This part closes the front of a servo motor, holds the rotor's fixed bearing and carries about 6 kg of motor from the gearhead adapter. Take its front face as z = 0, with minus toward the motor: the adapter in front has an 80.2 mm recess, 4 deep, and four M6 threads on a 100 mm circle at 45 degrees; the stator housing's face is at z = -33, 88 mm square, with a 78 mm bore, four M4 threads on a 96 mm circle at 45 degrees and one 2.5 mm pin, 2.5 proud, at 53.2 mm radius in a corner, while the winding begins at z = -41. A 6202 bearing (35 x 11) lies from z = -19 to -8 and must be held both ways, a 26 x 7 shaft seal sits ahead of it, torque reaches 7.5 N m, the motor is IP54, and 400 are needed a year.

The shield has to bolt at both ends, with both sets of screws at nearly the same radius. I cut it from square 6061 bar, turned at both ends, with a narrower neck between two 6 mm flanges.

The neck is 21 mm long. An M6 x 14 bolt is 18 mm with its head and must slip in behind the front flange, past a 2.2 mm screw head: 21 - 2.2 - 18 leaves 0.8 mm. The neck's corners are cut back to 40.5 mm from the axis, which clears heads and washers. The rear screws are turned with a key through the 7 mm flange holes.

The bearing stops on a shoulder in front and a circlip behind. The seal's seat opens at the pilot's face. Four pockets, 19 mm deep, take out metal and leave 4.5 mm round the bearing. The rear spigot has 0.06 mm of play and an O-ring groove.

CAD program (CadQuery, mm):

```python
"""Front shield. Flange, neck and fixed bearing seat; z = 0 is the flange face."""

import math
import cadquery as cq

CLEAR = {2.5: 2.9, 3: 3.4, 4: 4.5, 5: 5.5, 6: 7}
POINT = 140  # included angle of a drill's point
EDGE = 0.3  # broken edge
LEAD = 0.5  # lead-in of seats and shaft ends
SEAL_LEAD = 0.8  # lead-in where a seal passes
SLIP = 0.06  # play of a spigot, H8/f7
CORD_GROOVE = 2.15
CORD_DEEP = 1.15
PIN_HOLE = 2.6
PIN_ROOM = 3
FRONT_BEARING = (15, 35, 11)
BORE_CLIP = {35: (1.5, 37, 1.6, 5.4, 3.4, 2.5, 6.8), 37: (1.5, 39, 1.6, 5.5, 3.6, 2.5, 6.8)}
MOTOR_SEAL = (15, 26, 7)
BODY, FLAT, BEAD_R = 88, 68, 8.5  # the square, its flats, and the bead at each corner
CORNERS = (45, 135, 225, 315)
TIE_R = 48
TIE_M = 4
PIN_R = 53.2  # clocking pins, in the first corner
FRONT_BORE = 78
SPIGOT_L, CORD_FROM = 5.5, 1.5  # spigots, and the land at the root of each
SHIELD_L, FLANGE_T, NECK_L = 33, 6, 21
FLANGE_CORNER_D, NECK_FLATS, NECK_R = 114, 81, 1
NECK_LAND, NECK_STEP = 26, 1.5  # the neck's four lands, and the step along each of their edges
PILOT_D, PILOT_L, BOLT_R, BOLT_M = 80, 3, 50, 6  # IEC B5 style motor flange, pilot 80 j6
SHIELD_RECESS_D, SHIELD_RECESS_Z, SHIELD_FLOOR = 71, -24, -5
FRONT_BEARING_Z, SEAL_LIP_D, SEAL_LIP_T, SHIELD_RELIEF_D = -19, 23.5, 1.5, 30
KIDNEY_R = 28.5
KIDNEY_W = 13
SHIELD_KIDNEY = 54
SHIELD_KIDNEYS = (0, 90, 180, 270)


def polar(radius, angle):
    return radius * math.cos(math.radians(angle)), radius * math.sin(math.radians(angle))


def circle_of(radius, angles):
    """Places on a circle."""
    return [polar(radius, a) for a in angles]


def chamfered(points):
    """A contour of (diameter, z) from corners (diameter, z) or (diameter, z, chamfer)."""
    out = []
    for i, (d, z, *size) in enumerate(points):
        if not size:
            out.append((d, z))
            continue
        for other in (points[i - 1], points[(i + 1) % len(points)]):
            length = math.hypot((other[0] - d) / 2, other[1] - z)
            out.append((d + (other[0] - d) * size[0] / length, z + (other[1] - z) * size[0] / length))
    return out


def turned(points):
    """A turned piece from the corners of its half section."""
    section = [(d / 2, z) for d, z in chamfered(points)]
    return cq.Workplane("XZ").polyline(section).close().revolve(360, (0, 0, 0), (0, 1, 0))


def groove(d0, d1, z, width):
    """A groove between two diameters, from z upward."""
    return turned([(d0, z), (d1, z), (d1, z + width), (d0, z + width)])


def drilled(d, depth):
    """A blind hole with its drill point, down from z = 0."""
    return turned([(0, 0), (d, 0), (d, -depth), (0, -depth - d / 2 / math.tan(math.radians(POINT / 2)))])


def body(z, height):
    """The motor's square, with a bead set below the flats at each corner."""
    plane = cq.Workplane("XY", origin=(0, 0, z))
    return (
        plane.rect(BODY, FLAT).extrude(height)
        .union(cq.Workplane("XY", origin=(0, 0, z)).rect(FLAT, BODY).extrude(height))
        .union(cq.Workplane("XY", origin=(0, 0, z)).rarray(FLAT, FLAT, 2, 2).circle(BEAD_R).extrude(height))
    )


def kidneys(angles, span, z, height):
    """Pockets round a bearing hub, with ribs between them."""
    inner, outer = KIDNEY_R - KIDNEY_W / 2, KIDNEY_R + KIDNEY_W / 2
    pockets = cq.Workplane("XY", origin=(0, 0, z))
    for angle in angles:
        start, end = angle - span / 2, angle + span / 2
        sx, sy = polar(KIDNEY_R, start)
        ex, ey = polar(KIDNEY_R, end)
        sdx, sdy = polar(KIDNEY_W / 2, start - 90)
        edx, edy = polar(KIDNEY_W / 2, end + 90)
        pockets = (
            pockets.moveTo(*polar(outer, start))
            .threePointArc(polar(outer, angle), polar(outer, end))
            .threePointArc((ex + edx, ey + edy), polar(inner, end))
            .threePointArc(polar(inner, angle), polar(inner, start))
            .threePointArc((sx + sdx, sy + sdy), polar(outer, start))
            .close()
        )
    return pockets.extrude(height)


SHIELD_END = -SHIELD_L - SPIGOT_L
SHIELD_PILOT = [(PILOT_D, 0), (PILOT_D, PILOT_L, LEAD)]
SHIELD_SEAL_SEAT = [(MOTOR_SEAL[1], PILOT_L, SEAL_LEAD), (MOTOR_SEAL[1], PILOT_L - MOTOR_SEAL[2]), (SEAL_LIP_D, PILOT_L - MOTOR_SEAL[2])]
SHIELD_INSIDE = [
    (SEAL_LIP_D, PILOT_L - MOTOR_SEAL[2] - SEAL_LIP_T), (SHIELD_RELIEF_D, PILOT_L - MOTOR_SEAL[2] - SEAL_LIP_T),
    (SHIELD_RELIEF_D, FRONT_BEARING_Z + FRONT_BEARING[2]), (FRONT_BEARING[1], FRONT_BEARING_Z + FRONT_BEARING[2]),
    (FRONT_BEARING[1], SHIELD_RECESS_Z, LEAD), (SHIELD_RECESS_D, SHIELD_RECESS_Z), (SHIELD_RECESS_D, SHIELD_END, EDGE)]
SHIELD_SPIGOT = [(FRONT_BORE - SLIP, SHIELD_END, LEAD), (FRONT_BORE - SLIP, -SHIELD_L)]
SHIELD_CORD = (FRONT_BORE, FRONT_BORE - 2 * CORD_DEEP, -SHIELD_L - CORD_FROM - CORD_GROOVE, CORD_GROOVE)
SHIELD_CLIP = (FRONT_BEARING[1], BORE_CLIP[35][1], FRONT_BEARING_Z - BORE_CLIP[35][2], BORE_CLIP[35][2])


def flange(width, corner_d):
    """A square whose corners lie on a circle."""
    return (
        cq.Workplane("XY").rect(width, width).extrude(-FLANGE_T)
        .intersect(cq.Workplane("XY").circle(corner_d / 2).extrude(-FLANGE_T))
    )


def neck_steps():
    """The steps along both edges of the neck's upper land."""
    x, y = NECK_LAND / 2 + NECK_STEP, BODY / 2
    return (
        cq.Workplane("XY", origin=(0, 0, -FLANGE_T))
        .pushPoints([(x, y), (-x, y)])
        .rect(2 * NECK_STEP, 2 * NECK_STEP)
        .extrude(-NECK_L)
    )


def neck():
    flats = (
        cq.Workplane("XY", origin=(0, 0, -FLANGE_T))
        .rect(NECK_FLATS, NECK_FLATS)
        .extrude(-NECK_L)
        .rotate((0, 0, 0), (0, 0, 1), 45)
    )
    piece = (
        cq.Workplane("XY", origin=(0, 0, -FLANGE_T))
        .rect(BODY, BODY)
        .extrude(-NECK_L)
        .intersect(flats)
        .edges("|Z")
        .fillet(NECK_R)
    )
    for i in range(len(CORNERS)):
        piece = piece.cut(neck_steps().rotate((0, 0, 0), (0, 0, 1), 90 * i))
    return piece


TIE_T = SHIELD_L - FLANGE_T - NECK_L

shield = (
    flange(BODY, FLANGE_CORNER_D)
    .union(neck())
    .union(body(-SHIELD_L, TIE_T))
    .cut(cq.Workplane("XY").circle(SHIELD_RECESS_D / 2 + 1).extrude(-SHIELD_L))
    .union(turned(SHIELD_PILOT + SHIELD_SEAL_SEAT + SHIELD_INSIDE + SHIELD_SPIGOT))
    .cut(groove(*SHIELD_CORD))
    .cut(groove(*SHIELD_CLIP))
    .cut(kidneys(SHIELD_KIDNEYS, SHIELD_KIDNEY, SHIELD_RECESS_Z, SHIELD_FLOOR - SHIELD_RECESS_Z))
)

bolt_holes = cq.Workplane("XY").pushPoints(circle_of(BOLT_R, CORNERS)).circle(CLEAR[BOLT_M] / 2).extrude(-FLANGE_T)
tie_holes = (
    cq.Workplane("XY", origin=(0, 0, -SHIELD_L))
    .pushPoints(circle_of(TIE_R, CORNERS))
    .circle(CLEAR[TIE_M] / 2)
    .extrude(TIE_T)
)
pin_hole = (
    drilled(PIN_HOLE, PIN_ROOM)
    .rotate((0, 0, 0), (1, 0, 0), 180)
    .translate((*polar(PIN_R, CORNERS[0]), -SHIELD_L))
)

result = shield.cut(bolt_holes).cut(tie_holes).cut(pin_hole)
```
